We need the last gear of a wheel drive, reducing 3.5:1 onto the axle. It turns at 70 rpm and passes up to 0.5 N m, greased, in a closed case.

The mating pinion is nylon: 12 teeth, module 0.6, 20°, profile shift +0.3, at a centre distance of 16.2 mm. Heights are from the face of the axle's 7 mm collar, on which the gear stops. The pinion's teeth run from -2.2 to +4.0. Its own large wheel lies just below -2.2 and reaches under our gear. The axle has a knurled seat, 6 mm in diameter, from 0 to +5.0. A bearing bush faces the gear at +5.2. On the other side a bearing boss, 7.6 mm wide, comes up to -1.1.

Two go into each robot, so 100,000 a year.

With 12 teeth on the pinion, 3.5:1 means 42 teeth, and a shift of -0.3 keeps the centre distance at 16.2 mm. The pinion is nylon, so this gear is moulded in acetal: unlike plastics wear less on each other.

The teeth are 5.8 mm wide, nearly the full length of the pinion, and stay 0.4 mm clear of the wheel below. At 0.5 N m they carry 0.5 / 0.0126 = 40 N, or about 40 / (5.8 × 0.6 × 0.35) = 33 MPa at the root. Sharp roots can double that to about 66 MPa, where acetal yields. So the roots have a radius of 0.15 mm, a quarter of the module, which keeps the peak to about 1.5 times, or 50 MPa. The pinion's tips stay 0.15 mm off the root circle, so they clear it.

A recess 20.4 mm wide in the lower side makes room for the bearing boss. It also leaves a web of 2.4 mm and a rim of about 1.5 mm under the teeth, so the gear cools evenly. The hub grips the knurl over 4.7 mm, beyond a lead-in of 0.3 mm, and ends 0.2 mm short of the bush.

The gate sits on a small pip inside the recess, 0.5 mm below the face.

CAD program (build123d, mm):

```python
"""Axle gear. The face of the axle's collar, on which it stops, is at z = 7.8."""

from functools import cache
from math import acos, cos, degrees, pi, radians, sin, tan
from build123d import *

DRAFT = 0.6
LEAD, BUSH_PLAY = 0.3, 0.06  # lead-in of a bore; a steel journal is this much under its sintered bush
WHEEL_M = 0.6
WHEEL_TEETH = (26, 32, 38, 42)
SHIFT = 0.3
BACKLASH = 0.1
ROOT_R = 0.15  # radius at the roots of the teeth
GEAR_Z = (2.2, 11.8)
AXLE_GEAR_W = 5.8
AXLE_WEB = 2.4
GATE_SINK = 0.5
GATE_PIP = 2.4
GATE_R = {"wheel": 4, "axle": 7.7, "compound": 5.2, "idler": 4.3}
INNER_BUSH, OUTER_BUSH, AXLE_COLLAR = (3, 5), (5, 8), (7, 0.8)  # bore and outside; the gear's shoulder and its length
AXLE = [(INNER_BUSH[0] - BUSH_PLAY, 0.6, 7), (6, 7, 12.8), (OUTER_BUSH[0] - BUSH_PLAY, 12.8, 19.5), (4.5, 19.5, 28.5)]  # diameter, from, to


def discs(d, *places):
    with BuildSketch() as sketch:
        with Locations(*(places or [(0, 0)])):
            Circle(d / 2)
    return sketch.sketch


def poly(points, r=0, corners=None):
    """With r, all its corners are rounded, or those of the given numbers."""
    turn = sum(a[0] * b[1] - a[1] * b[0] for a, b in zip(points, [*points[1:], points[0]]))
    with BuildSketch() as sketch:
        Polygon(*(points if turn > 0 else points[::-1]), align=None)
        if r:
            fillet([sketch.vertices().sort_by_distance((*points[k], 0))[0] for k in corners or range(len(points))], r)
    return sketch.sketch


def polar(r, angle, about=(0, 0)):
    return about[0] + r * cos(radians(angle)), about[1] + r * sin(radians(angle))


def drafted(outlines, z0, z1, draft=None, on=Plane.XY):
    """Prisms that narrow from z0 toward z1. Those up to 3 mm high stay straight."""
    draft = (DRAFT if abs(z1 - z0) > 3.01 else 0) if draft is None else draft
    solids = []
    for face in [f for outline in (outlines if isinstance(outlines, list) else [outlines]) for f in outline.faces()]:
        solid = Solid.extrude(Pos(0, 0, z0) * face, (0, 0, z1 - z0))
        if draft:
            solid = solid.draft([f for f in solid.faces() if abs(f.normal_at().Z) < 0.01], Plane((0, 0, z0), z_dir=(0, 0, z1 - z0)), draft)
        solids.append(on.location * solid)
    return solids


def pad(outlines, z0, z1, draft=None, on=Plane.XY):
    add(drafted(outlines, z0, z1, draft, on))


def coved(outlines, z0, z1, r, draft=None):
    """Drafted prisms, rounded along every edge but those at z0."""
    return [s.fillet(r, [e for e in s.edges() if abs(e.center().Z - z0) > 0.01]) for s in drafted(outlines, z0, z1, draft)]


def hollow(outlines, z0, z1, wall, draft=None):
    """A pocket whose inside corners are rounded with half the wall."""
    add(coved(outlines, z0, z1, wall / 2, draft), mode=Mode.SUBTRACT)


def remove(solids):
    add(solids, mode=Mode.SUBTRACT)


def seat(d, places, mouth, end, lead=LEAD):
    """Bores with a lead-in at the mouth."""
    hole = turned([(0, mouth), (d / 2 + lead, mouth), (d / 2, mouth + (lead if end > mouth else -lead)), (d / 2, end), (0, end)])
    remove([Pos(*at) * hole for at in places])


def turned(profile):
    """A solid of revolution about z, from its (radius, z) corners or a sketch of them."""
    return Solid.revolve(Plane.XZ.location * (poly(profile) if isinstance(profile, list) else profile).face(), 360, Axis.Z)


@cache
def gear_outline(module, teeth, shift=0):
    """Involute teeth at 20 degrees, the first along +x."""
    pitch, pressure = module * teeth / 2, radians(20)
    base, root, tip = pitch * cos(pressure), pitch - module * (1.25 - shift), pitch + module * (1 + shift)
    thick = module * (pi / 2 + 2 * shift * tan(pressure)) - BACKLASH / 2

    def half(r):
        roll = acos(min(base / r, 1))
        return degrees(thick / 2 / pitch + tan(pressure) - pressure - tan(roll) + roll)

    radii = [root, (max(root, base) + tip) / 2 - 0.15 * module, tip]
    edges = []
    for k in range(teeth):
        at = 360 * k / teeth
        up, down = [polar(r, at - half(r)) for r in radii], [polar(r, at + half(r)) for r in radii[::-1]]
        edges += [Edge.make_three_point_arc(*up), Edge.make_line(up[-1], down[0]), Edge.make_three_point_arc(*down),
                  Edge.make_line(down[-1], polar(root, at + 360 / teeth - half(root)))]
    return Sketch([Face(Wire(edges))])


(d, low, end), top = AXLE[1], GEAR_Z[1]
with BuildPart() as gear:
    pad(gear_outline(WHEEL_M, WHEEL_TEETH[3], -SHIFT), top - AXLE_GEAR_W, top, 0)
    fillet(gear.edges().filter_by(Axis.Z).sort_by(SortBy.DISTANCE)[:2 * WHEEL_TEETH[3]], ROOT_R)  # the inner edges, two to a tooth, are the roots
    hollow(discs(20.4), top - AXLE_GEAR_W, top - AXLE_WEB, AXLE_WEB)
    pad(discs(10.4), top, low + AXLE_COLLAR[1], 1)
    fillet(gear.faces().filter_by(Plane.XY).sort_by_distance((7, 0, top - AXLE_WEB))[0].inner_wires()[0].edges(), AXLE_WEB / 2)
    pad(discs(GATE_PIP, (GATE_R["axle"], 0)), top - AXLE_WEB, top - AXLE_GEAR_W + GATE_SINK)
    pad(discs(8.2), top, end)
    seat(d - 0.08, [(0, 0)], low + AXLE_COLLAR[1], end)

result = gear.part
```
